Each side of a shop robot has an arm that carries a drive wheel behind its pivot and a caster ahead of it, so that both stay on uneven floors. Positions are from the drive axle's centre.

- Pivot: a 12 mm pin, 118 mm ahead and 20 mm up. It turns in bushes outside the arm and must be locked in the arm; it has a flat for that. The bushes leave 15.2 mm between them.
- Drive housing: 65 mm high. The arm's end enters a 15.2 mm groove whose floor lies 29.5 mm ahead. Two M6 bolts, 26.5 mm above and below the axle, reach 18 mm into the arm.
- Caster carrier: its top lies 10 mm up. Two upright M6 screws stand 200 and 230 mm ahead.
- Loads: 450 N up from the caster, whose wheel may stand 240 mm ahead; 15 Nm from the drive.
- Travel: about 4 degrees each way.
- 300 a year.

The bushes allow 15.2 mm, so the arm is 15 mm thick. That also leaves 4.5 mm of metal on each side of the M6 threads in its end.

The end is as high as the housing, 65 mm, because the bolts stand 53 mm apart. Ahead of the pivot the underside rises to the caster's seat, which leaves a nose 22.5 mm high. The weakest place is the screw hole 200 mm ahead, where 8.4 mm of width remains: 450 N × 40 mm over 709 mm³ is 25 MPa. Aluminium 6061 carries that easily.

Over the pivot the top edge peaks 18 mm above the pin's centre, to hold an M6 set screw that bears on the pin's flat. The pin's hole is reamed, with a small countersink on one face to let the pin in.

The arm is milled from flat bar, since its end must fit the housing's groove and its hole must stand square. The end's threads are 22 mm deep for the 18 mm bolts.

CAD program (OpenSCAD, mm):

```openscad
// Rocker arm.

$fn = 96;
eps = 0.01;

CLEAR_6 = 6.6;  // ISO 273 clearance hole
WHEEL_D = 200;
AXLE_Z = WHEEL_D / 2;
HOUSING_W = 65;
CASTER_Y = 215;
CASTER_H = 100;
ROCKER_T = 15;
PIVOT_Y = -118;
PIVOT_Z = 120;
PIVOT_D = 12;
ROCKER_GROOVE = [ROCKER_T + 0.2, 3];  // the arm's end lies in a groove of the bearing housing
ROCKER_TAP = 22;
ROCKER_BOLTS = [-26.5, 26.5];
ROCKER_END = ROCKER_GROOVE[1] - HOUSING_W / 2;
ROCKER_HEEL = -146;
ROCKER_THROAT = -176;
ROCKER_NOSE = -243;
ROCKER_EYE = [PIVOT_Y, PIVOT_Z - AXLE_Z];
ROCKER_CROWN = [PIVOT_Y, PIVOT_Z - AXLE_Z + 1.5 * PIVOT_D];
CARRIER_T = 10;
CARRIER_SCREWS = [-15, 15];

half_h = HOUSING_W / 2;
seat = CASTER_H + CARRIER_T - AXLE_Z;

function unit(v) = v / norm(v);

// The arc of radius r that rounds corner q between its neighbours p and n.
function fillet(p, q, n, r, steps = 16) =
    let (
        a = unit(p - q),
        b = unit(n - q),
        half = acos(a * b) / 2,
        c = q + unit(a + b) * r / sin(half),
        start = q + a * r / tan(half) - c,
        from = atan2(start[1], start[0]),
        turn = sign(a[1] * b[0] - a[0] * b[1]) * (180 - 2 * half)
    )
    [for (i = [0 : steps]) c + r * [cos(from + turn * i / steps), sin(from + turn * i / steps)]];

// In the flat, x runs rearward from the drive axle, so places ahead of it are negative, and y is the height above it.
module rocker_outline() {
    corners = [
        [ROCKER_END, -half_h], [ROCKER_END, half_h], ROCKER_CROWN, [ROCKER_THROAT, half_h],
        [ROCKER_NOSE, half_h], [ROCKER_NOSE, seat], [ROCKER_THROAT, seat], [ROCKER_HEEL, -half_h]
    ];
    count = len(corners);
    polygon([
        for (i = [0 : count - 1])
            let (q = corners[i])
            for (point = ROCKER_NOSE < q[0] && q[0] < ROCKER_END
                    ? fillet(corners[(i + count - 1) % count], q, corners[(i + 1) % count], 8)
                    : [q])
                point
    ]);
}

difference() {
    linear_extrude(ROCKER_T) rocker_outline();

    translate(ROCKER_EYE) {
        translate([0, 0, -eps]) cylinder(h = ROCKER_T + 2 * eps, d = PIVOT_D);  // H7
        translate([0, 0, ROCKER_T - 0.5])
            cylinder(h = 0.5 + eps, r1 = PIVOT_D / 2, r2 = PIVOT_D / 2 + 0.5 + eps);
    }

    // for the pin's set screw
    translate([ROCKER_EYE[0], ROCKER_EYE[1], ROCKER_T / 2])
        rotate([-90, 0, 0]) cylinder(h = 1.5 * PIVOT_D + eps, r = 3);

    for (y = ROCKER_BOLTS)
        translate([ROCKER_END + eps, y, ROCKER_T / 2])
            rotate([0, -90, 0]) cylinder(h = ROCKER_TAP + eps, r = 3);

    for (y = CARRIER_SCREWS)
        translate([y - CASTER_Y, seat - eps, ROCKER_T / 2])
            rotate([-90, 0, 0]) cylinder(h = half_h - seat + 2 * eps, d = CLEAR_6);
}
```
